Design the piece that clamps four quadcopter arms down onto the lower deck. From the craft's centre, with x to the pilot's left and y aft, the arms run out at 45° from x = ±5, y = 0; they are 22 mm wide and their top faces are level. M3 bolts pass at (±29.75, ±16.26), (±21.26, ±24.75) and (±15.25, ±15.25), the last four also carrying spacers for a circuit board 6 mm above. Each motor lifts 9.5 N at (±76.8, ±71.8), and this piece takes half the bending that results. During assembly a battery strap has to be guided by hand through the deck below, near the centre. The speed controllers on the arms begin 39.5 mm out along each arm. Yearly need: 300.

The arms' tops are level, so a flat plate clamps all four. I rout it from 1.6 mm glass-epoxy, which also insulates the board above.

Its four lobes are as wide as the arms, 22 mm, and end 33.5 mm out. That leaves 2.9 mm of plate beyond the outer bolt holes and 6 mm before the controllers. Between the lobes the outline is cut back with radii of 6 and 10 mm, which gives an X of 70 by 60 mm.

A 14 mm hole in the middle lets a finger or hook guide the strap. It also sets the weakest section: at x = 0 the plate is 38 mm long, less 14. Half the moment of one side's two motors is 9.5 × 76.8 = 730 N mm, so the stress is 730 / (24 × 1.6² / 6) = 71 MPa. The laminate bears over 300.

The model, in CadQuery:

```python
"""Clamp plate."""

import math
import cadquery as cq

CORNERS = [(-1, 1), (-1, -1), (1, 1), (1, -1)]  # motors 1 to 4: the pilot's rear right, front right, rear left, front left
M3_CLEAR = 3.2
ARM_ANGLE = 45
ARM_SHIFT = 5  # the left and the right pair each stand this far off the middle
ARM_ROOT_W = 22
BOLT_U, BOLT_V = 29, 6
STACK = 30.5  # standard 30.5 mm board pattern
PLATE_T = 1.6
LOBE_END = 33.5  # u where clamp plate and lower deck end on each arm
CLAMP_HALF = 19  # front and rear edge of the clamp plate
CENTRE_HOLE = 14  # in the clamp plate, to guide the battery strap through its slots


def polar(r, angle):
    return cq.Vector(r * math.cos(math.radians(angle)), r * math.sin(math.radians(angle)))


def on_arm(corner, u, v=0):
    """A point of the arm in that corner, in plan."""
    p = polar(u, ARM_ANGLE) + polar(v, ARM_ANGLE + 90)
    return (corner[0] * (ARM_SHIFT + p.x), corner[1] * p.y)


def both_sides(points):
    """The right half of an outline, followed by its mirror image."""
    return [*points, *[(-x, y) for x, y in reversed(points) if x]]


OUTER_BOLTS = [on_arm(c, BOLT_U, -BOLT_V) for c in CORNERS]
INNER_BOLTS = [on_arm(c, BOLT_U, BOLT_V) for c in CORNERS]
STACK_HOLES = [(a * STACK / 2, b * STACK / 2) for a, b in CORNERS]


def rounded_plate(corners, thickness):
    """A plate from corners (x, y, radius) of the right half, mirrored about x = 0."""
    points = both_sides([c[:2] for c in corners])
    body = cq.Workplane("XY").polyline(points).close().extrude(thickness)
    for x, y, r in corners:
        body = (
            body.edges("|Z")
            .filter(lambda e: abs(abs(e.Center().x) - x) + abs(e.Center().y - y) < 1e-4)
            .fillet(r)
        )
    return body


def lobe_corners(width, side):
    """The two corners of a plate's lobe on the right arm at that side (-1 front, 1 rear), from front to rear."""
    return [(*on_arm((1, side), LOBE_END, k * side * width / 2), 3.5) for k in (-1, 1)]


def waist(width):
    return ARM_SHIFT + width / 2 / math.sin(math.radians(ARM_ANGLE))


notch = CLAMP_HALF - waist(ARM_ROOT_W) + 2 * ARM_SHIFT
corners = [(notch, -CLAMP_HALF, 6), *lobe_corners(ARM_ROOT_W, -1), (waist(ARM_ROOT_W), 0, 10), *lobe_corners(ARM_ROOT_W, 1), (notch, CLAMP_HALF, 6)]
plate = (
    rounded_plate(corners, PLATE_T)
    .faces(">Z")
    .workplane(origin=(0, 0, 0))
    .pushPoints([*OUTER_BOLTS, *INNER_BOLTS, *STACK_HOLES])
    .hole(M3_CLEAR)
    .faces(">Z")
    .workplane(origin=(0, 0, 0))
    .hole(CENTRE_HOLE)
)

result = plate
```
